How deep a polishing head can go is set by a nut on a threaded rod that moves up and down with the head. We need the fixed stop on which that nut lands.

Requirements:
- It is fixed to the flat front of a cast-iron housing, whose wall is 18 thick. Datum: that face and the housing's lower edge.
- The M12 rod passes upright, 80 ahead of the face, and must slide freely.
- The nut, 36 across flats, lands 75 above the lower edge.
- A moving plate with a nut on it comes up to 6 above the lower edge; keep 15 clear of it.
- Load: 7.5 kN downward at the rod, each time the head reaches its depth.
- Wet; must be removable. 60 a year.

7.5 kN at 80 mm from the wall makes 600 N·m, so the stop is a short, heavy bracket. A solid block needs no welding: S235 flat bar sawn to 70 wide, 95 deep and 50 high, then drilled in a jig.

Its top lies 75 mm above the housing's edge and its underside 25, which leaves 19 mm over the moving nut. The rod's hole is 13.5 mm, a free fit for M12, with 8 mm of steel in front of it.

Two M8 screws go through the whole depth into the housing. The block tips about its lower edge, so they sit 10 mm above the middle, 35 from that edge: 600 / 0.035 is 17 kN, or 8.6 kN each and about 234 MPa in the thread. At mid-height they would carry 12 kN each. They stand 48 mm apart, clear of the rod's hole. Screws 110 long enter the iron by 15 mm and stay within the wall.

The 7.5 kN also pushes the block down the face, and friction alone wouldn't hold it there. Two M8 screws of class 8.8 clamp with about 17 kN each, which at a friction of 0.15 holds 5.1 kN: 2.4 kN too little. The block would slip by the play in its 9 mm holes, up to 1 mm, and the set depth would shift with it. So a 12 mm stainless dowel, 24 long, sits in the middle of its back, 12 mm deep in the block and 12 in the iron; the load shears that at 66 MPa. It is tight in the iron and slides, greased, in the block, which can thus be taken off. The block's hole is reamed 13 deep, so that the dowel doesn't keep it off the face.

The housing's designer is asked for the other hole: 12 mm, reamed 12 deep, midway between the two screws and 50 above the lower edge. It stays within the wall.

The model, in OpenSCAD:

```openscad
// Rod guide: the fixed stop on which the depth nut lands.
//
// y = 0 is the housing's face, and y runs ahead from it; z = 0 is the block's mid-height, 50 above the housing's lower edge.

$fn = 96;

eps = 0.01;
CLEAR_8 = 9;  // ISO 273
CLEAR_12 = 13.5;
HOUSING_W = 250;
STOP_ROD_Y = -205;
ROD_GUIDE = [70, 95, 50];
ROD_GUIDE_SCREWS = 48;
ROD_GUIDE_SCREW_UP = 10;
DOWEL_HOLE = [12, 13];  // diameter and depth; the dowel enters by 12

// Hole from the housing's face, running ahead along y
module hole_ahead(d, depth, x, z) {
    translate([x, -eps, z])
        rotate([-90, 0, 0])
            cylinder(d = d, h = depth + eps);
}

difference() {
    translate([-ROD_GUIDE[0] / 2, 0, -ROD_GUIDE[2] / 2])
        cube(ROD_GUIDE);

    for (x = [-ROD_GUIDE_SCREWS / 2, ROD_GUIDE_SCREWS / 2])
        hole_ahead(CLEAR_8, ROD_GUIDE[1] + eps, x, ROD_GUIDE_SCREW_UP);

    translate([0, -STOP_ROD_Y - HOUSING_W / 2, 0])
        cylinder(d = CLEAR_12, h = ROD_GUIDE[2] + 2 * eps, center = true);

    // in the back; the dowel keeps the block from slipping down the face
    hole_ahead(DOWEL_HOLE[0], DOWEL_HOLE[1], 0, 0);
}
```
